Eight cables, 3 to 5 mm thick, must climb through the wet section of a fogging robot without getting wet. Heights are above the floor.

- The duct passes a steel deck with its underside at z 230, a drip tray lying on that deck with a 15 mm rim, and a shelf with its top at z 566.
- Its axis is at x -100, y 184; the liquid tank's rear wall is at y 160.
- The cables end below in a round plug, 24 mm thick, whose back stands in the duct up to z 244. When undone, the plug must slide up inside.
- A rubber cap closes the top round the cables.
- Liquids: chlorine and peroxide solutions.
- Number a year: 500.

A straight, smooth tube from below the deck to above the shelf keeps the cables apart from tank, pump and hoses. PVC conduit is sold in this form and resists the disinfectants, so the part is only a sawn length.

The plug sets the bore: 28 mm gives its 24 mm back 2 mm all round, so it floats while it is being mated and slides up freely when undone. With 2 mm of wall the outside is 32 mm, which leaves 8 mm to the tank.

The length is 346 mm. The lower end stands 2 mm below the deck, so the joints with deck and tray can be glued all round, and a pool in the tray meets an unbroken wall. The upper end stands 8 mm above the shelf: liquid lying there can't run in, and the cap has an edge to grip.

CAD program (build123d, mm):

```python
"""Cable duct, about its own axis; z = 0 is its lower end, 228 above the floor."""

from itertools import pairwise
from build123d import *

FRAME_Z = 175
POST_L = 55
DUCT_D = 32
DUCT_BORE = 28
UPPER_Z = FRAME_Z + POST_L
SHELF_Z = 566
DUCT_Z = UPPER_Z - 2
DUCT_L = round(SHELF_Z + 8 - DUCT_Z)  # through the whole wet section


def section(rows):
    """A closed outline through rows of (x, y) or (x, y, corner radius)."""
    with BuildSketch() as sketch:
        corners = [row[:2] for row in rows]
        Polygon(*corners[:: 1 if sum(a[0] * b[1] - b[0] * a[1] for a, b in pairwise(corners + corners[:1])) > 0 else -1], align=None)
        for x, y, radius in (row for row in rows if len(row) > 2):
            fillet(sketch.vertices().sort_by_distance((x, y, 0))[0], radius)
    return sketch.sketch


def turned(rows):
    """A solid of revolution about z through rows of (radius, z)."""
    with BuildPart() as solid:
        with BuildSketch(Plane.XZ):
            add(section(rows))
        revolve(axis=Axis.Z)
    return solid.part


bore = DUCT_BORE
outside = DUCT_D
low = 0
high = DUCT_L

result = turned([(bore / 2, low), (outside / 2, low), (outside / 2, high), (bore / 2, high)])
```
